On each blade grip of a small unmanned helicopter's rotor, a rocking lever adds two control motions: a rod from the swashplate at one end and a rod from the stabiliser bar at the other. It turns on an M5 screw with two 5 × 11 × 5 mm ball bearings, whose inner rings the screw clamps with an 8 mm spacer between them and a 0.5 mm shim between the one at the lever's foot and the grip's arm; from that axis the swashplate's ball lies 13.5 mm to one side and the stabiliser's 17.5 mm to the other, both centred 13 mm above the lever's foot, on balls that stand 7 mm off their seats, take M2.5 screws and have rod ends 11 mm across. The rods push with about 30 and 23 N, reversing 1,300 times a minute, in spray and dust, and play would be felt in the blades; 300 a year.

Play is the main concern, so the bearings go as far apart as the lever allows. The boss is 18 mm long with a bearing at each end, their middles 13 mm apart at 2.5 and 15.5 mm. The balls' plane at 13 mm lies between them, so neither bearing is loaded beyond an overhang.

Balls 7 mm high put their seats at 6 mm, which sets the arms' thickness. Each arm ends in a 3.5 mm radius round an M2.5 thread, with 2.25 mm of metal at its side.

The boss is 14 mm across. That leaves 1.5 mm round the bearings and 1 mm to the 11 mm rod end on the short arm; a thicker boss would soon touch it.

I mill the lever from 7075-T6, whose strength suits the thin wall and reversing load. The outline and boss come from one side, then the block is turned over and faced. Black anodising protects it from spray.

The model, in FreeCAD:

```python
"""Mixing lever."""

import math
import FreeCAD as App
import Part
from FreeCAD import Vector

BEARING_OUTSIDE = 11  # 685
LEAD_IN = 0.4
SNUG = 0.01
SEAT_D = BEARING_OUTSIDE - SNUG  # N7
LEVER_T = 6
MIXER_ARMS = (-13.5, 17.5)
MIXER_BOSS = (14, 18)
EYE_R = 3.5


def side(x, boss_r):
    """The ends, on the boss and on the eye at x, of the upper line that touches both."""
    c = (boss_r - EYE_R) / x
    normal = Vector(c, math.sqrt(1 - c * c), 0)
    return normal * boss_r, Vector(x, 0, 0) + normal * EYE_R


def below(p):
    return Vector(p.x, -p.y, 0)


def lever(boss_r):
    """A face round the boss and the two eyes."""
    left, right = MIXER_ARMS
    boss_left, eye_left = side(left, boss_r)
    boss_right, eye_right = side(right, boss_r)
    edges = [
        Part.LineSegment(below(eye_left), below(boss_left)),
        Part.Arc(below(boss_left), Vector(0, -boss_r, 0), below(boss_right)),
        Part.LineSegment(below(boss_right), below(eye_right)),
        Part.Arc(below(eye_right), Vector(right + EYE_R, 0, 0), eye_right),
        Part.LineSegment(eye_right, boss_right),
        Part.Arc(boss_right, Vector(0, boss_r, 0), boss_left),
        Part.LineSegment(boss_left, eye_left),
        Part.Arc(eye_left, Vector(left - EYE_R, 0, 0), below(eye_left)),
    ]
    return Part.Face(Part.Wire([e.toShape() for e in edges]))


d, length = MIXER_BOSS
part = lever(d / 2).extrude(Vector(0, 0, LEVER_T))
part = part.fuse(Part.makeCylinder(d / 2, length))

# A bore with a lead-in.
part = part.cut(Part.makeCylinder(SEAT_D / 2, length))
part = part.cut(Part.makeCone(SEAT_D / 2, SEAT_D / 2 + LEAD_IN, LEAD_IN, Vector(0, 0, length - LEAD_IN)))

for x in MIXER_ARMS:
    part = part.cut(Part.makeCylinder(2.5 / 2, LEVER_T, Vector(x, 0, 0)))

result = part
Part.show(result)
```
